Guides the right-hand sliding arm of a hip exoskeleton on its back plate. X runs outward from the device's centre line, Y up, Z rearward from the plate.
- Arm: flat tube 25 x 12 mm, axis along X at Y 0, Z 19. Its broad side leans 32 degrees, top edge toward the plate. It runs on 0.5 mm liners.
- The tube's inner end moves from X 14 to 44; its bend starts at X 110.5 when fully in.
- A 3 mm pin stands 2.2 mm out of the tube's rear flat and must stop with its centre at X 49.
- Plate screws: M5 at (45, -14) and (47.5, 17), reaching 10 mm in.
- An M3 cover screw passes at (37.5, 17); the cover's boss seats at Z 30.
- A clamping lever 9.6 mm wide, centred at X 65.75, turns on a 4 mm dowel parallel to the tube, 13.3 mm behind its axis. It presses a 9.3 x 11.3 mm shoe with 320 N. Swung open by 101.5 degrees, it stops on the block.
- Torque about the tube: 30 Nm. Sweat. 300 a year.

The block must hold a flat tube against 30 Nm, let it slide, and carry the clamp. I mill it from 6061-T6. The screws sit 31 mm apart in height, so they see about 30 / 0.031 = 970 N, easy for M5 with 10 mm of thread engaged.

It runs from X 33 to 78. With the arm fully out, 34 mm of tube is still inside. The passage is 26.2 x 13.2 mm: tube, two liners and 0.1 mm of play on each side. A groove for the pin ends at X 50.5, where the 3 mm pin stops at 49.

The inner part has a flat foot on the plate and a flat at Z 30 for the cover. From X 55.5 the outline leans with the tube and gets 7 mm corners. There a 10 mm slot takes the lever, and a 9.7 x 11.7 mm window lets the shoe through. The dowel is a press fit from outside. A 5.4 mm channel behind it lets a drift push it out again.

The part in build123d (millimetres):

```python
"""Arm block right. X is the brief's, but the origin lies on the tube's axis, 19 mm behind the plate: Y runs across the tube's 25 mm toward its top edge, Z out of its rear flat."""

import functools
import math
from build123d import *

CLEARANCE = {2: 2.4, 3: 3.4, 4: 4.5, 5: 5.5}  # ISO 273 medium
PITCH = {2: 0.4, 3: 0.5, 4: 0.7, 5: 0.8}
PRESS = 0.02


def pair(*points):
    """Each point, and its twin on the other side of x = 0."""
    return [(side * p[0], *p[1:]) for p in points for side in (1, -1)]


HUB_TOP_SCREWS = pair((37.5, 17))
ARM_W = 25
ARM_T = 12
ARM_CORNER = 2.8
ARM_Z, ARM_SLOPE = 19, 32
ARM_START = 14
WIDTH_TRAVEL, ARM_PLAY = 30, 0.1
LINER_T = 0.5
SLIDE = (ARM_W + 2 * (ARM_PLAY + LINER_T), ARM_T + 2 * (ARM_PLAY + LINER_T), ARM_CORNER + LINER_T)
ARM_END_PIN = (3, 14)
ARM_STOP_X = ARM_START + 5
ARM_GROOVE_END, DRIFT_HOLE = ARM_STOP_X + WIDTH_TRAVEL + ARM_END_PIN[0] / 2, 5.4
SHANK_X, COLLAR_X, BLOCK_END_X = 33, 55.5, 78
SHANK = [(-19, 0), (22, 0), (22, 30), (7, 30), (4, 32.2), (-10.5, 32.2), (-19, 22)]  # (Y, Z) of the back
COLLAR = [(-21, -10), (20, -10), (30, 3), (24, 16), (-8, 18.5), (-21, 8)]  # (Y, Z)
BLOCK_SCREWS, BLOCK_THREAD = [(45, -14), (47.5, 17)], 11.5
LEVER_X, LEVER_W, LEVER_PIVOT_Z, LEVER_PIN = 65.75, 9.6, 13.3, 4
LEVER_SLOT_Z = 8.3
LEVER_SLOT_END = 6.4
LOCK_WINDOW = (9.7, 11.7)
TUBE_IN_BACK = Pos(0, 0, ARM_Z) * Rot(-ARM_SLOPE, 0, 0)


def outline(points, radius=0.0, plane=Plane.XY):
    """A polygon, with its corners rounded."""
    face = Face(Wire.make_polygon(points))
    face = face if face.normal_at().Z > 0 else Face(Wire.make_polygon(points[::-1]))
    return plane * (face.fillet_2d(radius, face.vertices()) if radius else face)


def rod(diameter, low, high, draft=0.0):
    """A round body on the z axis; with draft it widens upward."""
    start = Plane.XY.offset(low)
    if draft:
        return Solid.make_cone(diameter / 2, diameter / 2 + (high - low) * math.tan(math.radians(draft)), high - low, start)
    return Solid.make_cylinder(diameter / 2, high - low, start)


ACROSS_TUBE = lambda x: Plane.YZ.offset(x)
BLOCK_DRILL = BLOCK_THREAD + 2.5


@functools.cache
def make_arm_block_right():
    back = TUBE_IN_BACK.inverse()
    with BuildPart() as piece:
        extrude(back * outline(SHANK, 1, ACROSS_TUBE(SHANK_X)), amount=COLLAR_X - SHANK_X, dir=(1, 0, 0))
        add(ACROSS_TUBE(0).location * Pos(0, LEVER_PIVOT_Z) * rod(DRIFT_HOLE, SHANK_X, COLLAR_X), mode=Mode.SUBTRACT)
        extrude(outline(COLLAR, 7, ACROSS_TUBE(COLLAR_X)), amount=BLOCK_END_X - COLLAR_X, dir=(1, 0, 0))
        with BuildSketch(ACROSS_TUBE(SHANK_X)):
            RectangleRounded(*SLIDE)
        extrude(amount=BLOCK_END_X - SHANK_X, mode=Mode.SUBTRACT)
        # The arm's end pin runs in this groove
        with BuildSketch(ACROSS_TUBE(SHANK_X)):
            with Locations((0, ARM_T / 2)):
                RectangleRounded(7, 7, 2.6)
        extrude(amount=ARM_GROOVE_END - SHANK_X, mode=Mode.SUBTRACT)
        # The lever's slot, and the window for its shoe
        with BuildSketch(Plane.XY.offset(LEVER_SLOT_Z)):
            with Locations((LEVER_X, LEVER_SLOT_END - 20)):
                RectangleRounded(LEVER_W + 0.4, 40, 1.6)
            with Locations((LEVER_X, LEVER_SLOT_END - 1.6)):
                SlotCenterToCenter(LEVER_W, 3.2)  # the corners' relief, so that the open lever stops on a flat
        extrude(amount=20, mode=Mode.SUBTRACT)
        with BuildSketch():
            with Locations((LEVER_X, 0)):
                RectangleRounded(*LOCK_WINDOW, 1.6)
        extrude(amount=20, mode=Mode.SUBTRACT)
        add(ACROSS_TUBE(0).location * Pos(0, LEVER_PIVOT_Z) * rod(LEVER_PIN - PRESS, COLLAR_X, BLOCK_END_X), mode=Mode.SUBTRACT)
        add([back * Pos(*at) * rod(5, 0, BLOCK_THREAD).fuse(rod(5 - PITCH[5], 0, BLOCK_DRILL)) for at in BLOCK_SCREWS], mode=Mode.SUBTRACT)
        add(back * Pos(*HUB_TOP_SCREWS[0]) * rod(CLEARANCE[3], 0, 40), mode=Mode.SUBTRACT)
    return piece.part


result = make_arm_block_right()
```
